A drone's landing leg is an A-frame of two facing side plates; this is the one on the +y side. Each aircraft has five legs, so 25 are made a year.

Datum: x runs out along the arm from the hub's centre, z up from the arm's axis, y from the leg's middle plane.

- At the top it lies on two clamps whose faces are at y = 15. M3 screws: x = 185 and 245, z = ±16. The clamps are 8 mm long.
- At the toe it lies on a 6 mm thick foot, so at y = 3. M3 screws: (328.3, −216) and (335.9, −229). The foot is rubber, so an aluminium sleeve round each screw, 7 mm across and 6 mm long, clamps plate to plate. The ground is at z = −245.
- Two round struts, 8 mm across, tie the plates together. Their 2.2 mm screws are at (217.7, −66) and (289.8, −150).
- Stay between x = 150 (gimbal) and x = 400 (propeller).
- Load at the foot, shared with the facing plate: 100 N up and 80 N sideways.
- Light, and tough on grass.

The sideways 80 N governs. Acting 217 mm below the knee, on plates 32 mm apart there, it pushes or pulls each with 540 N. That suits a thin truss held straight by the struts.

I cut it from 2 mm 7075-T6. Two rails, 8 mm wide along x, draw together from a 76 mm head to a 17 mm toe, with 6 mm rungs in zigzag between them. The upper strut gets a 14 mm round pad and the lower one a 12 mm cross rung.

Two opposite bends, at z = −28 and −202, bring the plate from 15 mm to 3 mm off the middle. The head and toe stay upright, flat on clamps and foot. The lean is only 3.9°, and the inside radius is 10 mm, five times the thickness. That is gentle enough for this hard alloy.

A slot of 42 × 18 mm lightens the head between the clamps. Window corners are rounded to 1.5 mm. Left sharp, the edges of a 2 mm plate would cut hands and cables, so every cut edge is broken by 0.3 mm on both faces, round the outline and every opening. This is done on the flat blank, where a tool reaches them all and no burr is left to start a crack in the bends. The program gives the size in a comment and doesn't draw it.

The model, in FreeCAD:

```python
"""Leg plate left."""

import math
import FreeCAD as App
import Part
from FreeCAD import Vector

M3_CLEAR = 3.4
M2_CLEAR = 2.4
CLAMP_W = 40
CLAMP_BACK = 15
CLAMP_SCREWS = 32
SPACER_L = 6
LEG_CLAMPS, LEG_T, LEG_HEAD_OVER, LEG_HEAD_H, LEG_BEND_R = (185, 245), 2, 8, 22, 10
KNEE_Z, ANKLE_Z, TOE_Z, TOE_X, TOE_W = -28, -202, -236, 340, 17
RAIL_W, RUNG_W, LEG_CORNER, TRUSS_CORNER = 8, 6, 4, 1.5
TRUSS = ((0, -32), (1, -62), (0, -108), (1, -150))  # zigzag from the inner (0) to the outer (1) rail
TRUSS_TOP, TRUSS_END = -35, -192
BRACES = {"Upper brace": (0.14, -66), "Lower brace": (0.5, -150)}  # across the leg, height
BRACE_PAD_D = 14
BRACE_RUNG_W = 12
HEAD_SLOT_L, HEAD_SLOT_W = 42, 18
FOOT_T = SPACER_L
FOOT_SCREWS_Z = (-216, -229)
LEG_LEAN = math.degrees(math.atan((CLAMP_BACK - FOOT_T / 2) / (KNEE_Z - ANKLE_Z)))


def clamp_holes(stations):
    return [(x, side * CLAMP_SCREWS / 2) for x in stations for side in (-1, 1)]


def leg_x(across, z):
    """A place on the tapering leg: across runs from its inner edge (0) to its outer edge (1)."""
    head = LEG_CLAMPS[0] - LEG_HEAD_OVER + across * (LEG_CLAMPS[1] - LEG_CLAMPS[0] + 2 * LEG_HEAD_OVER)
    toe = TOE_X + (across - 0.5) * TOE_W
    return head + (toe - head) * (z + LEG_HEAD_H) / (TOE_Z + LEG_HEAD_H)


def rounded_face(points, radii):
    """A polygon with a radius at each corner, 0 for a sharp one."""
    corners = []
    for before, p, after, r in zip(points[-1:] + points[:-1], points, points[1:] + points[:1], radii):
        u, v = (before - p).normalize(), (after - p).normalize()
        half = u.getAngle(v) / 2
        reach = r / math.tan(half)
        middle = p + (u + v).normalize() * (r / math.sin(half) - r) if r else p
        corners.append((p + u * reach, middle, p + v * reach, r))
    edges = []
    for last, (start, middle, end, r) in zip(corners[-1:] + corners[:-1], corners):
        edges.append(Part.LineSegment(last[2], start).toShape())
        if r:
            edges.append(Part.Arc(start, middle, end).toShape())
    return Part.Face(Part.Wire(edges))


def prism(points):
    face = Part.Face(Part.makePolygon(points + points[:1]))
    return face.extrude(Vector(0, 0, -CLAMP_W))


def pin(d, x, z):
    return Part.makeCylinder(d / 2, CLAMP_W, Vector(x, z, -CLAMP_W))


def leg_outline():
    """A side plate seen from the side."""
    braces = [(leg_x(*at), at[1]) for at in BRACES.values()]
    nodes = [Vector(leg_x(across, z), z, 0) for across, z in TRUSS]

    windows = prism([Vector(leg_x(a, z) + (1 - 2 * a) * RAIL_W, z, 0)
                     for a, z in ((0, TRUSS_TOP), (0, TRUSS_END), (1, TRUSS_END), (1, TRUSS_TOP))])
    bars = []
    for a, b in zip(nodes, nodes[1:]):
        side = Vector(a.y - b.y, b.x - a.x, 0).normalize() * (RUNG_W / 2)
        bars.append(prism([a + side, b + side, b - side, a - side]))
    # the seam of the pad lies in the rail, clear of the window
    pad = pin(BRACE_PAD_D, *braces[0]).rotated(Vector(*braces[0], 0), Vector(0, 0, 1), 180)
    length = TOE_X - LEG_CLAMPS[0]
    x, z = braces[1]
    rung = Part.makeBox(length, BRACE_RUNG_W, CLAMP_W, Vector(x - length / 2, z - BRACE_RUNG_W / 2, -CLAMP_W))
    windows = windows.cut(bars + [pad, rung])
    windows = [w.makeFillet(TRUSS_CORNER, [e for e in w.Edges if e.BoundBox.ZLength > CLAMP_W / 2])
               for w in windows.Solids]

    inner, outer = leg_x(0, -LEG_HEAD_H), leg_x(1, -LEG_HEAD_H)
    corners = [(outer, LEG_HEAD_H), (inner, LEG_HEAD_H), (inner, -LEG_HEAD_H),
               (leg_x(0, TOE_Z), TOE_Z), (leg_x(1, TOE_Z), TOE_Z), (outer, -LEG_HEAD_H)]
    outline = rounded_face([Vector(x, z, 0) for x, z in corners], [LEG_CORNER] * len(corners))
    outline = outline.extrude(Vector(0, 0, -CLAMP_W))

    r = HEAD_SLOT_W / 2
    left = sum(LEG_CLAMPS) / 2 - HEAD_SLOT_L / 2 + r
    right = sum(LEG_CLAMPS) / 2 + HEAD_SLOT_L / 2 - r
    slot = Part.Wire([
        Part.LineSegment(Vector(left, r, 0), Vector(right, r, 0)).toShape(),
        Part.Arc(Vector(right, r, 0), Vector(right + r, 0, 0), Vector(right, -r, 0)).toShape(),
        Part.LineSegment(Vector(right, -r, 0), Vector(left, -r, 0)).toShape(),
        Part.Arc(Vector(left, -r, 0), Vector(left - r, 0, 0), Vector(left, r, 0)).toShape(),
    ])
    slot = Part.Face(slot).extrude(Vector(0, 0, -CLAMP_W))

    holes = [pin(M3_CLEAR, x, z) for x, z in clamp_holes(LEG_CLAMPS) + [(leg_x(0.5, z), z) for z in FOOT_SCREWS_Z]]
    holes += [pin(M2_CLEAR, x, z) for x, z in braces]
    outline = outline.cut(windows + [slot] + holes)
    return outline.rotated(Vector(0, 0, 0), Vector(1, 0, 0), 90)


outline, mitre = leg_outline(), LEG_T * math.tan(math.radians(LEG_LEAN / 2))
inside = [(CLAMP_BACK, LEG_HEAD_H + 1), (CLAMP_BACK, KNEE_Z), (FOOT_T / 2, ANKLE_Z), (FOOT_T / 2, TOE_Z - 1)]
section = inside + [(y + LEG_T, z - mitre) for y, z in inside[::-1]]
bends = [0, LEG_BEND_R, LEG_BEND_R + LEG_T, 0]
plate = rounded_face([Vector(0, y, z) for y, z in section], bends * 2)
plate = plate.extrude(Vector(TOE_X + TOE_W, 0, 0))

result = plate.common(outline)
Part.show(result)
```
